A 52 kg underwater vehicle is lifted out of the water by one crane hook. This part is the handle that the hook catches.

It stands on two 6 mm stainless rods that cross the vehicle's back. Measured from the vehicle's axis and its lifting centre, the rods' centres are 34 mm fore and aft and 135.8 mm up. The hull's top is at 115 mm.

- Load: 520 N straight up.
- The hook must find the lifting centre by itself, or the vehicle hangs nose down.
- Leave at least 35 mm between hull and handle for the hook.
- It must be joined to both rods for good, and live in sea water.
- Five a year.

A flat-topped handle would let the hook slide off centre, so I bend a pointed arch: two straight legs rising at about 46° to a crest of 22 mm radius. Under load the hook runs up to the crest and stays there.

It is 6 mm stainless 316 rod, like the rods below, so the ends weld to them without a change of section. Each foot stops 3 mm from the lower rod's centre, just on its surface. The crest's underside comes to 158 mm above the axis, which leaves 43 mm over the hull.

Along each leg the load is 260 / sin 46° = 360 N, only 13 MPa. Bending at the rounded crest governs; I estimate 145 MPa there. That suits cold-drawn rod. Welding softens the feet, and a jerk from a boat comes on top of the 520 N, so the finished handle gets a proof lift.

CAD program (CadQuery, mm):

```python
"""Bail arch."""

import cadquery as cq

LEG_X = 49
LEG_Y = 50
BAIL_D, BAIL_KNEE, BAIL_FORK, BAIL_APEX = 6, 116, (33, 137), 171
BAIL_BEND, ARCH_R, LEG_END = 12, 22, -111     # cold-drawn rod: 145 MPa at the crest under the vehicle's weight
STIRRUP = [(LEG_X, -LEG_Y, LEG_END), (LEG_X, -LEG_Y, BAIL_KNEE), (BAIL_FORK[0], 0, BAIL_FORK[1]), (LEG_X, LEG_Y, BAIL_KNEE), (LEG_X, LEG_Y, LEG_END)]


def arch_foot():
    """Where the arch stands on a stirrup's crest."""
    knee, fork = cq.Vector(STIRRUP[1]), cq.Vector(STIRRUP[2])
    down = cq.Vector(knee.x, 0, knee.z) - fork
    crest = fork + down.normalized() * (BAIL_BEND * ((knee - fork).Length / LEG_Y - 1))
    return crest + (cq.Vector(0, 0, BAIL_APEX) - crest).normalized() * (BAIL_D / 2)


ARCH = [(-arch_foot().x, 0, arch_foot().z), (0, 0, BAIL_APEX), arch_foot().toTuple()]
points = ARCH
radius = ARCH_R
d = BAIL_D

path = cq.Wire.makePolygon([cq.Vector(p) for p in points]).fillet(radius)
start = cq.Plane(origin=points[0], xDir=(0, 1, 0), normal=cq.Vector(points[1]) - cq.Vector(points[0]))
rod = cq.Workplane(start).circle(d / 2).sweep(cq.Workplane(obj=path))

result = rod
```
